A folding drone carries each motor on a hollow boom, through which two 3.2 mm leads and one 2.4 mm lead run. Stations are measured outwards from the hinge pin, heights from the axis of the root socket. The socket has a 30.1 mm bore from station 21.5 to 47.5, with a 3 mm dowel from below at station 35. The motor pod clamps a 30 mm tube from station 241.5 outwards, level and 46 mm higher, with a 3 mm cross dowel at station 280.5; the tube must end by station 292. When folded, the boom crosses a neighbouring arm between stations 165 and 205, where a clip base stands up to 28.8 mm high. On its way there it swings over the base's two screw heads, which reach 30.2 mm. The rotor lifts with up to 41 N at station 326.5. The yearly need is 1,800.

The boom must start in one socket, end in a clamp 46 mm higher, and be up before station 165. I bend it from 30 x 1 mm aluminium 6061 tube, soft over a mandrel, and solution-treat and age it to T6 afterwards.

Both bends are 32° at a 72 mm radius, with 45.5 mm of straight between them. They start at station 54, clear of the socket's mouth, and end at 169; at 165 the tube is within about 0.1 mm of full height. Its underside then runs at 31 mm, 2.2 mm above the clip base and, as it folds, 0.8 mm above the screw heads.

At the socket's mouth the rotor's 41 N acts on 279 mm, and over a section modulus of 639 mm³ that gives 18 MPa. The tube ends at station 291.5, so the pod grips 50 mm. The dowel holes are drilled in a jig that holds the bends upright, since they set the motor upright too. The tube's two holes at the pod end grip their dowel; the one at the root is a running fit.

The part in FreeCAD (millimetres):

```python
"""Boom tube."""

import math
import FreeCAD as App
import Part
from FreeCAD import Vector


def sin(angle):
    return math.sin(math.radians(angle))


def cos(angle):
    return math.cos(math.radians(angle))


HINGE = (211.5, -12)
MOTOR_CIRCLE = 1076
RISE = 46
REACH = MOTOR_CIRCLE / 2 - HINGE[0]
TUBE_D, TUBE_WALL, BEND_R, BEND_ANGLE, BEND_START = 30, 1, 72, 32, 54
BEND_STRAIGHT = (RISE - 2 * BEND_R * (1 - cos(BEND_ANGLE))) / sin(BEND_ANGLE)
TUBE_START, TUBE_END = 21.5, REACH - 35
ROOT_DOWEL_AT, ROOT_DOWEL_L = 35, 6  # clocks the S-bend in the root fitting
POD_DOWEL_X = -46
PIN_RUNNING = 3.05
PIN_TIGHT = 2.98


def bend(angle):
    """The step from the level end of a bend to the point at this angle."""
    return Vector(BEND_R * sin(angle), 0, BEND_R * (1 - cos(angle)))


def tube_path():
    """The boom's centre line: level, up through an S-bend, level again."""
    lead_end = Vector(BEND_START, 0, 0)
    ramp_start = lead_end + bend(BEND_ANGLE)
    ramp_end = ramp_start + Vector(cos(BEND_ANGLE), 0, sin(BEND_ANGLE)) * BEND_STRAIGHT
    over_end = ramp_end + bend(BEND_ANGLE)
    curves = [
        Part.LineSegment(Vector(TUBE_START, 0, 0), lead_end),
        Part.Arc(lead_end, lead_end + bend(BEND_ANGLE / 2), ramp_start),
        Part.LineSegment(ramp_start, ramp_end),
        Part.Arc(ramp_end, over_end - bend(BEND_ANGLE / 2), over_end),
        Part.LineSegment(over_end, Vector(TUBE_END, 0, RISE)),
    ]
    return Part.Wire([c.toShape() for c in curves])


def rod(radius):
    """A solid round bar along the centre line."""
    circle = Part.Circle(Vector(TUBE_START, 0, 0), Vector(1, 0, 0), radius)
    return tube_path().makePipeShell([Part.Wire(circle.toShape())], True, False)


tube = rod(TUBE_D / 2).cut(rod(TUBE_D / 2 - TUBE_WALL))

# the dowel holes start clear of the tube's outside
root_hole = Part.makeCylinder(
    PIN_RUNNING / 2, ROOT_DOWEL_L + 1, Vector(ROOT_DOWEL_AT, 0, -TUBE_D / 2 - 1)
)
pod_hole = Part.makeCylinder(
    PIN_TIGHT / 2,
    TUBE_D + 2,
    Vector(REACH + POD_DOWEL_X, -TUBE_D / 2 - 1, RISE),
    Vector(0, 1, 0),
)
tube = tube.cut(root_hole).cut(pod_hole)

result = tube
Part.show(result)
```
